Forty thousand of these plates are needed a year as the stationary rubbing face of a small motor's holding brake. With z = 0 on that face and the shaft's axis as centre, a friction disc of 38 mm presses on it with 145 N and up to 1.0 N·m, and a boss of 29.5 mm on the disc passes through the plate and turns with the shaft. Three spacers, 5 mm outside, stand against the same face on a 44 mm circle, each with an M3 screw through it whose head, 5.7 mm across, bears on the plate's far side; the housing round it is 51.8 mm across.

The disc needs a flat, hard-wearing ring, and the three screws need a firm seat. Mild steel strip, pierced and blanked, gives both; the plate is then ground flat to 2 mm and nickel-plated against rust.

The 31 mm bore clears the turning boss by 0.75 mm all round and leaves a rubbing ring 3.5 mm wide. The outside is 50 mm, 0.9 mm clear of the housing.

Closed screw holes of 3.2 mm would leave only 1.4 mm of metal to the edge, less than the plate's thickness and awkward to pierce. So the holes are slots of 3.2 mm, open to the rim, with rounded corners. The screw heads still span them. The torque puts only 1000 / (3 × 22) = 15 N on each fixing.

The part in CadQuery (millimetres):

```python
"""Fixed plate."""

import math

import cadquery as cq

BRAKE_D = 50
SPACER_CIRCLE = 44
BRAKE_ANGLE = 30
PLATE_T = 2
PLATE_BORE = 31
SPACER_BORE = 3.2


def notched(diameter, width):
    """A disc with a notch at each of the three spacers."""
    return (
        cq.Workplane("XY")
        .transformed(rotate=(0, 0, BRAKE_ANGLE))
        .circle(diameter / 2)
        .circle(PLATE_BORE / 2)
        .extrude(PLATE_T)
        .polarArray(SPACER_CIRCLE / 2 + 4, 0, 360, 3)
        .slot2D(8 + width, width)
        .cutThruAll()
        # the corners where the notches meet the rim
        .edges("|Z")
        .filter(lambda e: math.hypot(e.Center().x, e.Center().y) > diameter / 2 - 1)
        .fillet(1)
    )


plate = notched(BRAKE_D, SPACER_BORE)

result = plate
```
